A 460 mm plastic propeller is moulded around this core, which passes it the motor's torque, 4 N m at peak and 1,400 rpm. The motor shaft is 12 mm in diameter and starts at a shoulder of 15 mm; measured from that shoulder, a 4 × 4 × 16 mm key is centred at 11 mm and stands 1.5 mm proud, the full diameter ends at 21 mm, and an M8 thread for a washer and lock nut, 11.2 mm high together, runs on to 34 mm. The core must lie within the propeller's boss, 30 mm across, and 2,000 are required a year.

Polypropylene creeps under a key's edge or a tightened nut, so both must bear on metal. The core is sawn from 22 mm hexagon bar of 6061-T6, turned at both ends, bored to 12 mm and broached for the key.

At peak the key pushes with 4 / 0.006 = 670 N on about 12 × 1.5 mm of keyway wall. That is 37 MPa, which the aluminium bears easily. The keyway is 1.8 mm deep and so clears the key's top by 0.3 mm.

The flats, 16 mm long, drive the plastic without knurls or pins. At each end 3 mm is turned down to 20 mm; the plastic closes over these steps and cannot slide along the core.

Its length of 22 mm is 1 mm more than the shaft's full diameter, so the nut clamps the core against the shoulder. The hexagon measures 25.4 mm over its corners and leaves about 2 mm of plastic there.

CAD program (build123d, mm):

```python
"""Fan hub. Moulded into the propeller, so that key and nut bear on metal."""

from build123d import *

HUB_L = 22
FAN_SHAFT = 12
HUB_HEX = 22
HUB_END = (20, 3)
FAN_KEY = (4, 16)
KEYWAY = 1.8
CUT = Mode.SUBTRACT


def around(middle, size):
    return middle - size / 2, middle + size / 2


def block(x, y, z, mode=Mode.ADD):
    """A box between two values on each axis."""
    with Locations((min(x), min(y), min(z))):
        Box(*(abs(b - a) for a, b in (x, y, z)), align=Align.MIN, mode=mode)


def outline(points):
    """A face through points (u, v); a third value rounds that corner."""
    with BuildSketch() as sketch:
        with BuildLine():
            Polyline(*[p[:2] for p in points], close=True)
        make_face()
        for u, v, radius in (p for p in points if len(p) == 3):
            fillet(sketch.vertices().sort_by_distance((u, v, 0))[0], radius)
    return sketch.sketch


def rounds(places, d, span, mode=Mode.ADD):
    """A cylinder at each place, between two values along its axis."""
    with Locations(*places), Locations((0, 0, sum(span) / 2)):
        Cylinder(d / 2, abs(span[1] - span[0]), mode=mode)


def turned(profile, places=(Location(),), mode=Mode.ADD):
    """A profile (radius, height) revolved about the axis of each place."""
    body = revolve(Plane.XZ * outline(profile), Axis.Z, mode=Mode.PRIVATE)
    with Locations(*places):
        add(body, mode=mode)


def hexagon(flats, span, place=Location()):
    with BuildSketch(Plane(place).offset(span[0])) as sketch:
        RegularPolygon(flats / 2, 6, major_radius=False)
    extrude(sketch.sketch, span[1] - span[0])


ORIGIN = [Location()]


def hub_blank():
    """A hexagon with both ends turned round: the flats drive the plastic, the shoulders hold it endwise."""
    d, long = HUB_END
    with BuildPart() as part:
        hexagon(HUB_HEX, (long, HUB_L - long))
        rounds(ORIGIN, d, (0, HUB_L))
    return part.part


r = FAN_SHAFT / 2
with BuildPart() as part:
    add(hub_blank())
    turned([(0, 0), (r + 0.3, 0), (r, 0.3), (r, HUB_L), (0, HUB_L)], mode=CUT)
    block((0, r + KEYWAY), around(0, FAN_KEY[0]), (0, HUB_L), CUT)

result = part.part
```
